Two nylon cowls stand on the front deck of a firefighting robot, one on each side of its water monitor. Each needs a support inside its outer wall. One design must serve left and right; ten a year.

Datum: on the deck, in line with the inner face of the cowl's outer wall; x inward, y along the robot, z up, in mm.

- Deck: aluminium, with M5 threads at x 32, y ±50.
- Cowl: 3 mm wall, with 5.5 holes at z 43, y -54, 0 and 54. Its lower edge is at z 36, so the support can be seen below it.
- The gap under that edge ends at y 80; the cowl's front wall is at y -89.
- The cowl is taken off from outside with the support left in place.
- Someone leaning on the cowl: 200 N sideways, 120 above the deck.
- It is hosed down and should be dark.

The support joins a level deck to an upright wall, which is what an angle does. I saw 156 mm from 50 x 50 x 5 mm aluminium angle, drill it in a jig and paint it black.

The upright leg has three M5 threads 43 mm above the deck, so the cowl's screws go in from outside and need no nuts behind the wall. The 50 mm leg leaves 7 mm above them. The foot has two 5.5 mm clearance holes over the deck's threads.

A push of 200 N at 120 mm bends the leg's root with 23 N m: on 156 x 5 mm that is 35 MPa. Pushed inward, the angle tips over its toe, 18 mm from the deck screws, which then pull with about 670 N each.

The hole pattern is symmetric about the middle, so the same piece, turned round, fits the other side.

The model, in CadQuery:

```python
"""Cowl rail. An angle, with its heel along y."""

import cadquery as cq

hull_top = 309
rim_t = 8
spacer_t = 2
deck_t = 6
deck_under = hull_top + rim_t + spacer_t
deck_top = deck_under + deck_t
cowl_out = 217
cowl_skirt = 361
CLEAR = {3: 3.4, 4: 4.5, 5: 5.5, 6: 6.6, 8: 9, 10: 11, 12: 13.5}

rail_x, rail_y, rail_leg, rail_t, rail_half = cowl_out - 3, -464, 50, 5, 78  # the angle that carries each cowl; inside it
rail_screws = [(rail_x - 32, rail_y + way * 50) for way in (-1, 1)]
cowl_screws = [(rail_y + 54 * k, cowl_skirt + 7) for k in (-1, 0, 1)]  # y, z

rail = (
    cq.Workplane("XZ")
    .polyline([(0, 0), (rail_leg, 0), (rail_leg, rail_t), (rail_t, rail_t), (rail_t, rail_leg), (0, rail_leg)])
    .close()
    .extrude(rail_half, both=True)
    .copyWorkplane(cq.Workplane("YZ"))
    .pushPoints([(y - rail_y, z - deck_top) for y, z in cowl_screws])
    .circle(5 / 2)
    .cutBlind(rail_t)
    .copyWorkplane(cq.Workplane("XY"))
    .pushPoints([(rail_x - x, y - rail_y) for x, y in rail_screws])
    .circle(CLEAR[5] / 2)
    .cutBlind(rail_t)
)

result = rail
```
